Each wind turbine has three of these, 9,000 a year in all. The part presses a copper-graphite brush on a slip ring and carries up to 28 A from it. From the ring's axis, the ring's surface is at 14 mm and the brush's flat back at 21 mm; the brush is 14 mm long and 8 mm wide and is soldered on. The board stands square to that back, its face 24 mm from the axis. An M4 screw with a 7.6 mm washer holds the part there, 28 mm from the axis along the board. Beside the screw, 6.3 mm from its centre along the ring's axis, the 1.6 mm board has a slot 1.7 mm wide and 2.9 mm long, so that the part can't swivel. The brush should bear with 5 to 6 N while the ring turns slowly under it.

Spring and conductor in one part means beryllium copper: 700 MPa hard, and half as conductive as copper. I blank it from 0.5 mm strip and bend it.

A leaf 10 mm wide runs behind the brush, turns 90° at an inside radius of 1.5 mm, and ends in a rounded pad with a 4.3 mm hole. That shape is how it sits in service. Bent 6° further when free, it gives about 2.5 mm of travel at the brush and an estimated 5.5 N. At the bend the stress is 5.5 × 23.75 / 0.417 mm³ = 313 MPa, under half of its strength. The leaf's 5 mm² loses roughly 0.15 W at 28 A.

A tab 1.5 mm wide leaves the pad's side and reaches 3 mm past the board's face. It comes through the slot far enough to be soldered, and so stops the leaf turning on its screw.

CAD program (CadQuery, mm):

```python
"""Brush spring."""

import cadquery as cq

BRUSH_BACK = 21
LEAF_T = 0.5
LEAF_WIDTH = 10
LEAF_BEND = 1.5
LEAF_CORNER = 3.8
LEAF_TIP = -8
LEAF_SCREW_Y = 28
LEAF_TAB = (1.5, 6.5, 3)  # soldered through the board, so that the leaf can't turn on its screw: wide, from the screw, long
LEAF_TAB_BEND = 1
M4_HOLE = 4.3
BOARD_X = 24

foot, back, (wide, reach, long) = BOARD_X - LEAF_T, BRUSH_BACK + LEAF_T, LEAF_TAB

leaf = (
    cq.Workplane("XY")
    .moveTo(LEAF_TIP, BRUSH_BACK)
    .lineTo(foot - LEAF_BEND, BRUSH_BACK)
    .tangentArcPoint((BOARD_X, back + LEAF_BEND), relative=False)
    .lineTo(BOARD_X, LEAF_SCREW_Y)
    .lineTo(foot, LEAF_SCREW_Y)
    .lineTo(foot, back + LEAF_BEND)
    .tangentArcPoint((foot - LEAF_BEND, back), relative=False)
    .lineTo(LEAF_TIP, back)
    .close()
    .extrude(LEAF_WIDTH / 2, both=True)
)

tab = (
    cq.Workplane("XZ", origin=(0, LEAF_SCREW_Y, 0))
    .moveTo(foot, 0)
    .lineTo(foot, -reach + LEAF_TAB_BEND)
    .tangentArcPoint((BOARD_X + LEAF_TAB_BEND, -reach - LEAF_T), relative=False)
    .lineTo(BOARD_X + long, -reach - LEAF_T)
    .lineTo(BOARD_X + long, -reach)
    .lineTo(BOARD_X + LEAF_TAB_BEND, -reach)
    .tangentArcPoint((BOARD_X, -reach + LEAF_TAB_BEND), relative=False)
    .lineTo(BOARD_X, 0)
    .close()
    .extrude(wide / 2, both=True)
)

screw = cq.Workplane("YZ", origin=(foot, LEAF_SCREW_Y, 0))
pad = screw.rect(LEAF_WIDTH, LEAF_WIDTH).extrude(LEAF_T).edges("|X").fillet(LEAF_CORNER)
hole = screw.circle(M4_HOLE / 2).extrude(LEAF_T)

result = leaf.union(tab).union(pad).cut(hole)
```
